This conductor carries 361 A out of an oil-filled transformer through a porcelain bushing, and 9 kA for 2 s in a short circuit. Heights count from the cover's upper face.

- The porcelain has a 22 mm bore. Its lower end, at -28 mm, has a hexagonal recess 31 mm across flats and 6 mm deep, to stop the stem turning.
- A rubber seal with a 20 mm bore grips the stem from 54 to 59 mm.
- A porcelain cap ends at 82 mm. Nuts on it pull the stem up and clamp the whole bushing.
- Above the cap is an M20 terminal. Its washers and nuts take 39 mm, and the network's connector needs 30 mm more.
- In the oil, a copper link 5 mm thick with a 21 mm hole lies with its upper face at -34 mm. An M20 washer of 3 mm and two 10 mm nuts hold it.

Three per transformer make 1800 a year.

Copper is chosen for the current. The M20 thread has 245 mm² of section, so 361 A is 1.5 A/mm². In a short circuit it is 9000 / 245 = 37 A/mm², which warms copper by less than 20 K in 2 s. Tin keeps the contact faces from oxidising.

The stem is turned in one piece with a hexagonal collar, 30 mm across flats and 12 mm high. Its upper 6 mm sit in the porcelain's recess and hold the stem while the nuts are tightened. Its lower 6 mm stand below the porcelain, so the link is clamped against copper and not against a brittle edge.

The stem runs from -66 to 154 mm, 220 in all. Below the link, washer and nuts end at -62 mm. At the top, the terminal's nuts end at 121 mm, which leaves 33 mm for the connector.

The upper thread starts at 76 mm. The seal therefore grips a smooth shank, and oil cannot creep up a thread beneath it.

The model, in OpenSCAD:

```openscad
// LV stem.

$fn = 96;

COVER_T = 6;

// bushing 1/630
m = 20;
collar = 30;  // across flats
stem_top = 154;
stem_end = 66;

CUSHION_T = 2;
INNER_H = 20;
COLLAR_H = 12;
COLLAR_IN = 6;
INNER_TOP = -COVER_T - CUSHION_T;
COLLAR_Z = INNER_TOP - INNER_H + COLLAR_IN - COLLAR_H;
LEAD_IN = 1.3;

// Round bar along z, chamfered at both ends
module chamfered_rod(d, h, c) {
    rotate_extrude()
        polygon([
            [0, 0],
            [d / 2 - c, 0],
            [d / 2, c],
            [d / 2, h - c],
            [d / 2 - c, h],
            [0, h]
        ]);
}

module collared_stem() {
    union() {
        translate([0, 0, -stem_end])
            chamfered_rod(m, stem_top + stem_end, LEAD_IN);
        translate([0, 0, COLLAR_Z])
            cylinder(r = collar / 2 / cos(30), h = COLLAR_H, $fn = 6);
    }
}

collared_stem();
```
